The visible front of an outdoor car charger, taken off for service. Radio and a tag reader work through it. Datum: wall (z), centre line (x), y up.
- Module behind it: front plane leaning back 7° through y 152, z 88.7; flanks falling 29.5° from x ±64, z 75.4; top edge y 222.5. A push on the plug lifts it with 71 N. Behind the touch button, a disc 13 across stands 1.3 proud of its front.
- Socket barrel: D, radius 28, flat 21 above its axis; rim centre y 20.5, z 87.5, pointing 45° down, to end flush; below its axis the rim is cut back by 10°, so that the cover, hung on its pegs, can swing over it.
- Wall tray: 190 wide, top y 253.8 at its pegs; pegs 10 x 2.6 at x ±40, z 74; from below, catches at x ±20.8 and an M3 countersunk screw at x 0, z 34.
- Rubber flap: two tabs 9.9 x 2.9 at x ±9, z 48, underneath.
- Light window 2 x 60 at y 152; touch button 40 above, to be felt.
- 100,000 a year, -30 to +40 °C.

Radio and tag reader rule out metal. Polycarbonate V0 is tough in frost and can be injection moulded with a 2.5 mm wall. The skin runs parallel to the module, 1.5 mm clear of it (0.2 mm at the disc behind the touch button), and reaches 193 mm across, so that it stands slightly over the tray's edge.

A flange at the top has two slots, 11 x 3.4 mm, that hang on the pegs. The underside carries two holes for the catches, a countersunk one for the screw and two for the rubber's tabs. Slides form these holes and the slots. All of them face up or down, so no fastener shows on the front.

Four ribs inside stand about 0.4 mm above the module's top edge. They share the 71 N, about 18 N each.

The socket's opening leaves about 0.45 mm around the barrel. A pip 1 mm high marks the touch button.

CAD program (build123d, mm):

```python
"""Front cover."""

from functools import cache
from math import cos, radians, sin, tan
from build123d import *

CUT, KEEP = Mode.SUBTRACT, Mode.INTERSECT
DRAFT = 0.6
SIDE_DRAFT = 2
REACH = 30
WIDTH, HEIGHT, WALL = 193, 256, 2.5
FACET_HALF, SHOULDER_Y, SHOULDER_R = 64, 244.5, 20
HIP, HIP_END, HIP_R = (94, 64), (78, 39), 36
TOP_Z, EDGE_Z, SKIRT_Z, LEAN, SWEEP = 80, 60, 27, 7, 29.5  # depths and slopes of the facets
KEEL_Y, KEEL_ANGLE, BELLY_R, CHIN_R, NOSE_R = -7.5, 34.5, 45, 28, 9
SLIT_Y, SLIT_L, SLIT_W, TOUCH_V, TOUCH_R = 152, 60, 2, 40, 1.4
HANG_Y, HANG_Z, PEGS, STOP_RIBS = 254, 69, [(-40, 74), (40, 74)], (-45, -15, 15, 45)  # top flange, pegs and ribs
LATCH_Z, CATCH_X, TABS = 34, 20.8, [(-9, 48), (9, 48)]  # screw, catches and rubber tabs in the belly
MOUTH = (0, 20.5, 87.5)
SOCKET_TILT = 45
WELL_R = 25.9
WELL_FLAT = 18.9
SOCKET_SCREWS = [(s * 33.5 * cos(radians(a)), 33.5 * sin(radians(a))) for a in (40, -25) for s in (-1, 1)]
SHELL_TOP = 223


def slope(angle):
    return tan(radians(angle))


FACET = Plane(Pos(0, SLIT_Y, TOP_Z + (HEIGHT - SLIT_Y) * slope(LEAN)) * Rot(-LEAN, 0, 0))
FLANK = Plane(Pos(FACET_HALF, 0, TOP_Z) * Rot(0, SWEEP, 0))
KEEL = Plane(Pos(0, KEEL_Y, EDGE_Z) * Rot(0, 0, KEEL_ANGLE) * Rot(90 - DRAFT, 0, 0))
SOCKET = Plane(Pos(MOUTH) * Rot(SOCKET_TILT, 0, 0))
CROWN_Y = HEIGHT + (TOP_Z - EDGE_Z) * slope(SIDE_DRAFT)


def rect(w, h, r=0):
    with BuildSketch() as s:
        RectangleRounded(w, h, r) if r else Rectangle(w, h)
    return s.sketch


def slot(w, length):
    with BuildSketch() as s:
        SlotOverall(length, w, rotation=90)
    return s.sketch


def shape(*corners):
    """A polygon, anticlockwise; a third number rounds that corner."""
    with BuildSketch() as s:
        Polygon(*[c[:2] for c in corners], align=None)
        for x, y, r in (c for c in corners if len(c) > 2):
            fillet(s.vertices().sort_by_distance((x, y, 0))[0], r)
    return s.sketch


def mirrored(*right):
    return [*right, *[(-c[0], *c[1:]) for c in right[::-1] if c[0]]]


def both_sides(*right):
    return shape(*mirrored(*right))


def grown(sketch, by):
    with BuildSketch() as s:
        add(sketch)
        if by:
            offset(amount=by, kind=Kind.INTERSECTION)
    return s.sketch


def dee(by, ears=0):
    """The outline of the Type 2 well, grown all round, with or without ears for the socket's screws."""
    with BuildSketch() as s:
        Circle(WELL_R + by)
        split(bisect_by=Plane.XZ.offset(-WELL_FLAT - by))
        fillet(s.vertices().group_by(Axis.Y)[-1], 3 + by)
        if ears:
            with Locations(SOCKET_SCREWS):
                Circle(ears)
    return s.sketch


def pad(sketch, start, end, at=((0, 0),), draft=DRAFT, on=Plane.XY, mode=Mode.ADD):
    """Extrudes the sketch from one height over a plane to another, narrowing by the draft, at each place."""
    solid = extrude(sketch, abs(end - start), dir=(0, 0, 1), taper=draft, mode=Mode.PRIVATE).solid()
    solid = solid if end > start else solid.mirror(Plane.XY)
    add([on.location * Pos(x, y, start) * solid for x, y in at], mode=mode)


def turned(*profile, at=(Location(),), mode=Mode.ADD):
    """Revolves (radius, z) corners about z."""
    solid = revolve(Plane.XZ * shape(*profile), Axis.Z, mode=Mode.PRIVATE)
    add([place * solid for place in at], mode=mode)


def edges_on(part, *planes):
    return [e for e in part.edges() if all(abs(p.to_local_coords(e @ t).Z) < 1e-4 for p in planes for t in (0, 0.5, 1))]


def keel_y(x, inset):
    return KEEL_Y + abs(x) * slope(KEEL_ANGLE) + inset / cos(radians(KEEL_ANGLE))


@cache
def outline():
    return both_sides((HIP_END[0], -20), HIP_END, (*HIP, HIP_R), (WIDTH / 2, SHOULDER_Y, SHOULDER_R), (FACET_HALF, CROWN_Y))


@cache
def shield(inset):
    """All that lies so far under the cover's skin: facet, flanks, chins, nose and belly."""
    nose, flank, keel = SOCKET.offset(-inset), FLANK.offset(-inset), KEEL.offset(-inset)
    with BuildPart() as p:
        pad(rect(110, 300), -5, 125, [(55, 120)], 0)
        for plane in (FACET.offset(-inset), flank, keel, nose):
            split(bisect_by=plane, keep=Keep.BOTTOM)
        fillet(edges_on(p, flank, keel), CHIN_R - inset)
        mirror(about=Plane.YZ)
        fillet(edges_on(p, keel, Plane.YZ), BELLY_R - inset)
        fillet(edges_on(p, nose), NOSE_R - inset)
    return p.part


@cache
def cover_form():
    with BuildPart() as p:
        pad(grown(outline(), (EDGE_Z - SKIRT_Z) * slope(SIDE_DRAFT)), SKIRT_Z, 110, draft=SIDE_DRAFT)
        add(shield(0), mode=KEEP)
    return p.part


def belly_holes(mode):
    pad(rect(10, 3, 1), REACH, -9, TABS, 0, Plane.XZ, mode)
    pad(rect(6, 5, 0.5), REACH, -13, [(s * CATCH_X, LATCH_Z) for s in (-1, 1)], 0, Plane.XZ, mode)
    turned((0, REACH), (0, -4), (1.7, -4), (1.7, -1.66), (3.5, 0.14), (3.5, REACH), at=[LATCH], mode=mode)


BELLY_Y = keel_y(0, BELLY_R - (EDGE_Z - LATCH_Z) * slope(DRAFT)) - BELLY_R
LATCH = Pos(0, BELLY_Y + 0.2, LATCH_Z) * Rot(90, 0, 0)


def peg_slots(mode):
    pad(rect(11, 3.4, 0.5), 1 - HANG_Y, -HEIGHT - REACH, PEGS, 0, Plane.XZ, mode)


def light_slit(mode):
    extrude(FACET * slot(SLIT_W, SLIT_L), WALL + 1, dir=(0, 0, -1), mode=mode)


def plug_hole(mode):
    pad(dee(2.55), 20, -25, draft=0, on=SOCKET, mode=mode)


with BuildPart() as room:
    add(shield(WALL))
    pad(rect(2 * FACET_HALF - 8, 10), TOP_Z, HANG_Z, [(0, HANG_Y + 5)], mode=CUT)  # leaves the top flange
    pad(rect(1.6, 22), TOP_Z + 4, HANG_Z + 3, [(x, SHELL_TOP + 10.8) for x in STOP_RIBS], mode=CUT)  # ribs that take the plug's push on the module
with BuildPart() as p:
    add(cover_form())
    add(room.part, mode=CUT)
    with Locations(FACET.location * Pos(0, TOUCH_V, -0.4) * Rot(0, 90, 0)):
        Sphere(TOUCH_R)  # the pip that marks the touch button
    for feature in (plug_hole, light_slit, belly_holes, peg_slots):
        feature(CUT)

result = p.part
```
